Each rotor of a spraying drone ends in a round metal cap with two open pockets for the blade pins' heads. Spray residue collects there and clogs the hexagon sockets.

Needed is a lid that:
- lies on the cap's flat top, 41 mm in diameter;
- shuts both pockets, each 10.6 mm in diameter and centred 14 mm from the rotor's axis; the pin heads end level with the cap's top;
- is held by the M3 thread in the cap's centre, and comes off with one tool when a blade is changed;
- spins at up to 5,500 rpm without upsetting the balance;
- lets drops run off, and has nothing that catches a sleeve or a cloth.

Quantity: 2,000 a year.

A round lid on one central screw is balanced by its shape and can be finished in a single lathe set-up, so I turn it from 6061-T6 bar and part it off.

The pockets reach 14 + 5.3 = 19.3 mm from the axis. A 40 mm disc covers them by 0.7 mm and stays within the cap's 41 mm flat. The underside is plain, since the pin heads are level with the cap.

The rim is 1 mm thick. From there the top rises as a shallow cone to 2.8 mm at a 16 mm flat, so drops run outward. The middle needs that height: the countersink for the M3 screw is 1.7 mm deep, which leaves 1.1 mm of metal below it. The screw's head then sits flush and nothing stands proud.

The model, in build123d:

```python
"""Hub cover."""

from build123d import *

CLEAR = {3: 3.4, 4: 4.5, 5: 5.5, 6: 6.6, 8: 9}  # clearance holes
COVER_OUTSIDE = [(20, 0), (20, 1), (8, 2.8)]


def outline(points):
    """A face through (x, y) corners; a third number rounds that corner."""
    face = Face(Wire.make_polygon([p[:2] for p in points]))
    for x, y, radius in (p for p in points if len(p) > 2):
        face = face.fillet_2d(radius, [face.vertices().sort_by_distance((x, y, 0))[0]])
    return face if face.normal_at().Z > 0 else -face


def half_section(outside, bore=0):
    """The section of a round piece: its outside as (r, z) from below, and its bore as a radius or likewise."""
    inside = bore if isinstance(bore, list) else [(bore, outside[0][1]), (bore, outside[-1][1])]
    return Plane.XZ * outline(outside + inside[::-1])


COVER_SINK_R = 3.4

with BuildPart() as cover:
    revolve(half_section(COVER_OUTSIDE), Axis.Z)
    with Locations((0, 0, COVER_OUTSIDE[-1][1])):
        CounterSinkHole(CLEAR[3] / 2, COVER_SINK_R, counter_sink_angle=90)

result = cover.part
```
